- Closes a ferrule onto a plastic tube at each tube joint of a chemistry pump.
- Datum: the end face of the fitting, where the ferrule sits.
- Fitting: M14 x 1 male thread, at least 12 mm long behind the datum; on some fittings a 15 mm hexagon follows it directly.
- Tube: 10 mm outside, on the axis.
- Ferrule: 12.8 mm across up to 3 mm from the datum, then a cone down to 11.2 mm at 6.5.
- Nearest obstacle: the edge of a metal sheet about 15 mm from the tube's axis.
- Undone at every service with a common spanner; the joint must hold vacuum.
- Outside the gas, but vapour may reach it.
- 9,000 a year.

Nine thousand a year pays for a mould with the thread formed in it. The nut doesn't touch the gas, so it needn't be a fluoropolymer. Glass-filled polypropylene is cheaper, resists the vapour around it and is stiffer against the ferrule's outward push.

Inside, a cone matches the ferrule and narrows 0.8 mm in radius over 3.5 mm. One turn of the 1 mm thread therefore closes the ferrule by about 0.23 mm all round, which is easy to judge by hand.

The thread bore is 13 mm long: 11 over the fitting and 2 beyond its end. The cones touch there, and the nut can still go 1 mm, or one turn, before it meets a fitting's hexagon, so the nut can't bottom before the ferrule grips. The far end has a 10.6 mm hole for the tube.

It is a 17 mm hexagon, 19 long. Its corners reach 9.8 mm from the axis, about 5 mm clear of the sheet's edge.

CAD program (OpenSCAD, mm):

```openscad
// Union nut. z runs from its open end toward the tube; the brief's datum, the fitting's end face, is at MOUTH_Z.

$fn = 96;

UNION_D = 14;  // M14 x 1
UNION_AF = 17;
UNION_L = 19;
MOUTH_Z = 11;
CONE_Z = 14;
FERRULE_Z = 17.5;
FERRULE_D = 12.8;
NOSE_D = 11.2;
TAPER = 0.6;

r = UNION_D / 2;
corner = UNION_AF / sqrt(3);

// A solid of revolution about z from [radius, height] corners.
module turned(outline) {
    rotate_extrude()
        polygon(outline);
}

intersection() {
    cylinder(h = UNION_L, r1 = corner, r2 = corner - UNION_L * tan(TAPER) / cos(30), $fn = 6);
    turned([
        [r, 0],
        [corner + 1, 0],
        [corner + 1, UNION_L - 3],
        [corner - 2, UNION_L],
        [NOSE_D / 2 - 0.3, UNION_L],
        [NOSE_D / 2, FERRULE_Z],
        [FERRULE_D / 2, CONE_Z],
        [FERRULE_D / 2 + 0.15, MOUTH_Z + 2],
        [r, MOUTH_Z + 2]
    ]);
}
```
